Background: a machine's air valves sit in a box on the flat side of its cast pedestal. This part is the fixed half. The cover must come off without undoing any line.

Positions are from the box's centre on the pedestal's face (across, up):

- Pedestal threads: M5 at ±40, +72 and −112.
- Valve manifold, 1.2 kg with its valves: screws of 4 mm pass into the pedestal at ±28.5, +6 and −16.
- Electric leads come through the pedestal at (0, −88) and need a 28 mm grommet hole.
- Upper end, 135 up: an M25 conduit fitting, 10 across and 45 off the face.
- Lower end, 135 down: four M16 fittings and two 22 mm grommets, the farthest centred 50 off the face.
- Cover: 121 mm wide inside, with M4 screws through its sides at ±69 up, 18 off the face.

Oily air; 400 a year.

If the cover is to come off alone, every line must enter through this part. It is therefore a back plate with two tall end flanges, and the cover has no openings for lines.

The lower flange is 68 mm high and holds both rows of fittings. The upper one is 80 mm high and takes the conduit. Low lips, 28 mm high, run along the middle 170 mm of the sides and carry four clinch nuts for the cover's screws. They stop short of the ends, so the corners stay open and need no welding.

The tray is 120.5 mm wide outside. That leaves 0.25 mm on each side within the cover for the paint.

It is 1.5 mm DC01, laser-cut and bent. The manifold's screws pass through to the pedestal, so the sheet doesn't carry the valves.

The part in FreeCAD (millimetres):

```python
"""Valve tray."""

import math
import FreeCAD as App
import Part
from FreeCAD import Vector

SHEET = 1.5
BEND_R = 1.5
CLEAR = {3: 3.4, 4: 4.5, 5: 5.5, 6: 6.6, 8: 9, 10: 11}
GROMMET_HOLE = 22
WIRES_HOLE = 28
TRAY_W = 124
TRAY_L = 270
TRAY_TOP = 80
TRAY_BOTTOM = 68
TRAY_LIP = 28
HOOD_PLAY = 0.25  # each side of the tray, for the powder coat
MANIFOLD_Y = -5
VALVE_PITCH = 19
TRAY_WIRES_AT = (0, -88)
PX = Vector(1, 0, 0)
PY = Vector(0, 1, 0)
NY = Vector(0, -1, 0)
PZ = Vector(0, 0, 1)
SIDES = (-1, 1)


def on(x, y, z, way=PZ):
    """A place on a face: its z axis points out of the face."""
    return Vector(x, y, z), way


TRAY_SCREWS = [on(side * 40, y, SHEET) for side in SIDES for y in (72, -112)]
HOOD_SCREWS = [on(side * TRAY_W / 2, k * 69, 18, Vector(side, 0, 0)) for side in SIDES for k in SIDES]
MANIFOLD_SCREWS = [on(side * 1.5 * VALVE_PITCH, MANIFOLD_Y + k * 11, SHEET) for side in SIDES for k in SIDES]
TRAY_GLAND = on(10, TRAY_L / 2, 45, PY)
*SILENCERS, AIR_GROMMET, PENDANT_SOCKET, MACHINE_SOCKET, SWING_GROMMET = (on(x, -TRAY_L / 2, z, NY) for x, z in ((18, 20), (43, 20), (-22, 22), (42, 50), (14, 50), (-41, 48)))


def sunk(part, places, d, depth):
    """Flat-bottomed holes, from each place down its z axis."""
    return part.cut([Part.makeCylinder(d / 2, depth, point, way * -1) for point, way in places])


def lowered(places, by):
    return [(point - way * by, way) for point, way in places]


def folded(across, half, left, right, thickness=SHEET, radius=BEND_R):
    """The section of a bent sheet: a floor 2 * half wide, with a flange up to left and one up to right."""
    outer = radius + thickness
    flat = half - outer
    inside = half - thickness
    k = math.sqrt(0.5)

    def at(u, v):
        return across * u + PZ * v

    def line(a, b):
        return Part.LineSegment(at(*a), at(*b)).toShape()

    def bend(a, side, r, b):
        middle = (side * (flat + r * k), outer - r * k)
        return Part.Arc(at(*a), at(*middle), at(*b)).toShape()

    return Part.Face(Part.Wire([
        line((-half, left), (-half, outer)),
        bend((-half, outer), -1, outer, (-flat, 0)),
        line((-flat, 0), (flat, 0)),
        bend((flat, 0), 1, outer, (half, outer)),
        line((half, outer), (half, right)),
        line((half, right), (inside, right)),
        line((inside, right), (inside, outer)),
        bend((inside, outer), 1, radius, (flat, thickness)),
        line((flat, thickness), (-flat, thickness)),
        bend((-flat, thickness), -1, radius, (-inside, outer)),
        line((-inside, outer), (-inside, left)),
        line((-inside, left), (-half, left)),
    ]))


def extrude_both(face, way, amount):
    return face.translated(way * -amount).extrude(way * (2 * amount))


CLINCH_HOLE = 5.4  # for M4 clinch nuts


def make_valve_tray():
    """The fixed half of the valve box: every lead and tube enters by its flanges or its back. It holds air and 24 V only."""
    half, end, zone = TRAY_W / 2 - SHEET - HOOD_PLAY, TRAY_L / 2, SHEET + BEND_R
    part = extrude_both(folded(PY, end, TRAY_BOTTOM, TRAY_TOP), PX, half - zone)
    lips = extrude_both(folded(PX, half, TRAY_LIP, TRAY_LIP), PY, end - 50)
    part = part.fuse(lips).removeSplitter()
    part = sunk(part, TRAY_SCREWS, CLEAR[5], SHEET)
    part = sunk(part, MANIFOLD_SCREWS, CLEAR[4], SHEET)
    part = sunk(part, lowered(HOOD_SCREWS, SHEET + HOOD_PLAY), CLINCH_HOLE, SHEET)
    part = sunk(part, [on(*TRAY_WIRES_AT, SHEET)], WIRES_HOLE, SHEET)
    part = sunk(part, [AIR_GROMMET, SWING_GROMMET], GROMMET_HOLE, SHEET)
    part = sunk(part, [TRAY_GLAND], 25.4, SHEET)
    part = sunk(part, [*SILENCERS, PENDANT_SOCKET, MACHINE_SOCKET], 16.3, SHEET)
    return part


result = make_valve_tray()
Part.show(result)
```
